Tools on our spray robot are changed often. This flange is the piece that they bolt to, on the output of the last reducer.

Datum is the reducer's output face, forward positive. The output is 54 mm in diameter, with six M3 threads on a 48 mm circle from 30°. Its fixed case, 58 mm in diameter, ends 7.5 mm behind the datum. The wrist's end face, 77 mm across, is 11 mm behind it and has a zero notch 3 mm wide at 0°. The tool face lies 10 mm ahead, to ISO 9409-1-31.5-4-M5: 40 mm spigot, 20 mm recess, four M5 on a 31.5 mm circle at 45°, a 5 mm dowel at 0°.

It passes 18 N m about its axis and 25 N m of bending at the peak. Powder must be kept from the reducer's gap. 300 a year.

Frequent tool changes wear threads, so I choose C45 steel, turned and blackened, over aluminium. The M5 threads run the full 10 mm.

A disc 70 mm in diameter and 6 mm thick carries the 40 mm spigot. Behind, a 3 mm recess centres it on the output. The six M3 stand just outside the spigot, their heads sunk flush with the disc. With 3 kN each they hold 6 × 3,000 × 0.15 × 0.024 = 65 N m by friction, against 18. Bending adds 4 × 25 / (6 × 0.048) = 350 N to a screw.

A skirt reaches back to 1 mm from the wrist. Its 59 mm bore overlaps the fixed case by 2.5 mm with 0.5 mm all round, so powder has to turn a corner to reach the gap, and nothing rubs. A notch in the skirt's rear edge, 3 mm wide and 1.5 mm deep, lines up with the wrist's at zero.

The part in OpenSCAD (millimetres):

```openscad
// Tool flange.

$fn = 180;
eps = 0.01;

CLEARANCE = 3.4;  // M3
COUNTERBORE = 6.2;
PIN_FIT = 0.02;

OUTPUT_D = 54;  // J6 reducer
J6_OUT_COUNT = 6;
J6_OUT_CIRCLE = 48;
J6_OUT_GRIP = 3;

// ISO 9409-1-31.5-4-M5
FLANGE_CIRCLE = 31.5;
FLANGE_SPIGOT = 40;
FLANGE_RECESS = 20;
FLANGE_PIN = 5;
FLANGE_SCREW = 5;
FACE_Z = 10;

MARK_W = 3;
MARK_DEPTH = 1.5;
MARK_L = 8;
MARK_RUN = 10;

// [r, z, chamfer], with the chamfer measured along both edges
TOOL_FLANGE = [
    [29.5, -10, 0.5],
    [35, -10, 0.5],
    [35, 6, 1],
    [FLANGE_SPIGOT / 2, 6],
    [FLANGE_SPIGOT / 2, FACE_Z, 0.5],
    [FLANGE_RECESS / 2, FACE_Z, 0.5],
    [FLANGE_RECESS / 2, 0],
    [OUTPUT_D / 2, 0],
    [OUTPUT_D / 2, -3, 0.5],
    [29.5, -3]
];

function xy(p) = [p[0], p[1]];

// A point at the given distance from one corner towards another
function toward(from, to, distance) =
    from + distance * (to - from) / norm(to - from);

// The corners of a turned outline, with its chamfers worked out.
function chamfered(outline) =
    let (n = len(outline))
    [for (i = [0 : n - 1])
        let (
            corner = outline[i],
            before = xy(outline[(i + n - 1) % n]),
            after = xy(outline[(i + 1) % n])
        )
        each len(corner) == 2
            ? [corner]
            : [toward(xy(corner), before, corner[2]),
               toward(xy(corner), after, corner[2])]];

// Revolves an outline about the z axis.
module turn(outline) {
    rotate_extrude()
        polygon(chamfered(outline));
}

module circle_of(count, d, first = 0) {
    for (k = [0 : count - 1])
        rotate([0, 0, first + 360 * k / count])
            translate([d / 2, 0, 0])
                children();
}

// A hole from the recess floor up through the flange's face
module face_hole(d) {
    translate([0, 0, -eps])
        cylinder(d = d, h = FACE_Z + 2 * eps);
}

module output_screw_hole(height = 30) {
    translate([0, 0, -eps])
        cylinder(d = CLEARANCE, h = J6_OUT_GRIP + 2 * eps);
    translate([0, 0, J6_OUT_GRIP])
        cylinder(d = COUNTERBORE, h = height);
}

// Open outward from its round root
module notch() {
    translate([35 - MARK_DEPTH, 0, -10 - 0.2])
        linear_extrude(MARK_L + 0.2)
            hull()
                for (x = [MARK_W / 2, MARK_RUN - MARK_W / 2])
                    translate([x, 0])
                        circle(d = MARK_W);
}

difference() {
    turn(TOOL_FLANGE);
    circle_of(J6_OUT_COUNT, J6_OUT_CIRCLE, 30) output_screw_hole();
    circle_of(4, FLANGE_CIRCLE, 45) face_hole(FLANGE_SCREW);
    circle_of(1, FLANGE_CIRCLE) face_hole(FLANGE_PIN - PIN_FIT);
    notch();  // tool flange, against the wrist's mark
}
```
